- Drives one axis of a fire monitor at 83 rpm and must hold it when the motor is off.
- Datum: z along the shaft from the wheel's middle, positive toward the motor.
- Wheel: 60 teeth, module 2, 20 degree flanks, right-hand, axis 72 mm away.
- The shaft enters from the motor side through a 28.5 mm bore.
- Thrust bearings 15 x 28 x 9 mm stand outside z = ±26, each with a 2.5 mm backing washer on its inner side.
- Bushes of 15 mm bore: 36 to 51 mm out on both sides. A 15 mm lip seal follows at +51 to +54.
- Motor side: a coupling of 10 mm bore with a 3 mm key starts at +56.2; the motor's shaft begins at +76.
- Far side: a hand tool must turn the shaft. A cap leaves 14 mm diameter, up to z = −75.5.
- Peak load: 7.9 N m and 2.8 kN endwise.
- Greased chamber into which some water may seep. 600 a year.

Holding without power asks for a small lead angle, so the thread has a single start. The centre distance leaves a pitch diameter of 2 × 72 − 120 = 24 mm, and the lead angle is atan(2/24) = 4.8 degrees. The tips measure 28 mm and just pass the entry bore.

Seeping water rules out plain steel, so the shaft is turned and threaded from 304 bar. Shoulders at ±23.5 mm push on the backing washers, which spread the 2.8 kN over the bearings. The bearing seats are a light press fit at 15.01 mm, and the bush journals run at 14.95 mm.

The motor end steps down to 10 mm, with a keyseat 1.8 mm deep. Taking only the 8.2 mm left, 7.9 N m gives 16 × 7,900/(π × 8.2³) = 73 MPa of shear, which 304 bears. The far end is a 10 mm hexagon that stops at −73, inside the cap.

The model, in CadQuery:

```python
"""Worm."""

import math
import cadquery as cq

THRUST_BORE = 15  # bore of the shaft washer
MODULE = 2
WORM_PITCH_D = 24
WORM_L = 40
BACKLASH = 0.06  # of the module, on each of worm and wheel
THRUST_Z, JOURNAL_D = 26, THRUST_BORE
BACKING_T = 2.5
STUB_D, STUB_Z, STUB_END, HEX_END, HEX_L, HEX_AF = 10, 56, 74, -73, 10, 10
KEY_W = 3
KEY_L = 12
KEY_DEPTH = 1.8
WORM_KEY_Z = 65


def helical_groove(body, section, lead, turns):
    """Cuts a right-hand groove, whose section of (radius, z) points faces +x at the start of turn 0."""
    helix = cq.Wire.makeHelix(lead, lead / 2, section[0][0])
    half_turn = cq.Workplane("XZ").polyline(section).close().sweep(helix, isFrenet=True)
    for turn in turns:
        for part in (0, 0.5):
            body = body.cut(half_turn.rotate((0, 0, 0), (0, 0, 1), 360 * part).translate((0, 0, (turn + part) * lead)))
    return body


def worm_gap(module, height):
    """Width of a worm's groove at that height above its pitch line."""
    return module * (math.pi / 2 + BACKLASH) + 2 * height * math.tan(math.radians(20))


def worm_thread(body, module, pitch_d, length):
    """Cuts a single right-hand start whose groove faces +x at z = 0."""
    lead, heights = math.pi * module, (-1.25 * module, 1.1 * module)
    flanks = [(pitch_d / 2 + h, side * worm_gap(module, h) / 2) for side in (-1, 1) for h in heights[::-side]]
    turns = math.ceil(length / 2 / lead + 0.4)
    return helical_groove(body, flanks, lead, range(-turns, turns))


WORM_TIP_R, WORM_NECK_R = WORM_PITCH_D / 2 + MODULE, 9.4
WORM_HALF = [(WORM_TIP_R, WORM_L / 2 - 2), (WORM_NECK_R, WORM_L / 2), (WORM_NECK_R, THRUST_Z - BACKING_T), (JOURNAL_D / 2 + 0.006, THRUST_Z - BACKING_T), (JOURNAL_D / 2 + 0.006, THRUST_Z + 4),
             (JOURNAL_D / 2 - 0.025, THRUST_Z + 5), (JOURNAL_D / 2 - 0.025, STUB_Z - 1), (JOURNAL_D / 2 - 0.6, STUB_Z)]
WORM_OUTSIDE = [(5.5, HEX_END), (6, HEX_END + 0.5), (6, -STUB_Z), *((r, -z) for r, z in WORM_HALF[::-1]), *WORM_HALF,
                (STUB_D / 2 - 0.015, STUB_Z), (STUB_D / 2 - 0.015, STUB_END - 0.5), (STUB_D / 2 - 0.5, STUB_END)]


def keyseat(z, shaft_d=STUB_D):
    return cq.Plane(origin=(shaft_d / 2 - KEY_DEPTH, 0, z), xDir=(0, 0, 1), normal=(1, 0, 0))


worm = (
    cq.Workplane("XZ")
    .polyline([(0, HEX_END), *WORM_OUTSIDE, (0, STUB_END)])
    .close()
    .revolve(360, (0, 0, 0), (0, 1, 0))
)
worm = worm_thread(worm, MODULE, WORM_PITCH_D, WORM_L)
worm = worm.cut(cq.Workplane(keyseat(WORM_KEY_Z)).slot2D(KEY_L, KEY_W).extrude(3))

# for a hand tool
hex_cutter = (
    cq.Workplane("XY", origin=(0, 0, HEX_END))
    .circle(JOURNAL_D)
    .polygon(6, HEX_AF / math.cos(math.pi / 6))
    .extrude(HEX_L)
)
worm = worm.cut(hex_cutter)

result = worm
```
